Under each motor of a drone, a round pod with a 61 mm bore houses a speed controller that needs closing in and cooling from below. The closure sits on three bosses 3 mm inside the pod's lower rim, whose M2.5 threads lie on a radius of 27.6 mm at 0, 120 and 240 degrees from the x axis; it also carries the controller, 24 mm along x by 50 along y with corners rounded to 11.5 mm, which keeps it clear of the bosses, 24 g, with two M2.5 threads at y ±17. Nothing may hang below the rim, water that gets in must get out, M2.5 button heads are 1.4 mm high, and 800 are needed a year.

The controller's heat has to leave through this part, so it is aluminium and the controller is screwed flat against it. A laser-cut disc of 5052 does everything; no bend or machining is needed.

Thickness comes from the 3 mm recess. With 1 mm of sheet and 1.4 mm of screw head, 0.6 mm is left inside the rim. The diameter is 60.6 mm, 0.2 mm of play all round in the bore, which is enough for an anodised laser edge.

All five screw holes are 2.9 mm. Three hold the cover to the pod and two hold the controller, so cover and controller are joined on the bench and go in as one. Four 3 mm drains lie at x ±19, y ±9. The controller reaches only to x ±12, so it doesn't block them.

The part in CadQuery (millimetres):

```python
"""Pod cover. Closes the pod and cools the speed controller"""

import cadquery as cq

CLEAR = {2: 2.4, 2.5: 2.9, 3: 3.4, 3.9: 4.3, 4: 4.5}    # clearance holes
POD_D = 64
POD_WALL = 1.5
POD_SCREW_R = 27.6
POD_COVER_T = 1
ESC_SCREW_Y = 17

cover = (
    cq.Workplane("XY")
    .circle((POD_D - 2 * POD_WALL - 0.4) / 2)
    .extrude(POD_COVER_T)
    .faces(">Z")
    .workplane(origin=(0, 0, POD_COVER_T))
    .polarArray(POD_SCREW_R, 0, 360, 3)
    .hole(CLEAR[2.5])
    .pushPoints([(0, -ESC_SCREW_Y), (0, ESC_SCREW_Y)])
    .hole(CLEAR[2.5])
    .rarray(2 * 19, 2 * 9, 2, 2)
    .hole(3)                                                    # drains
)

result = cover
```
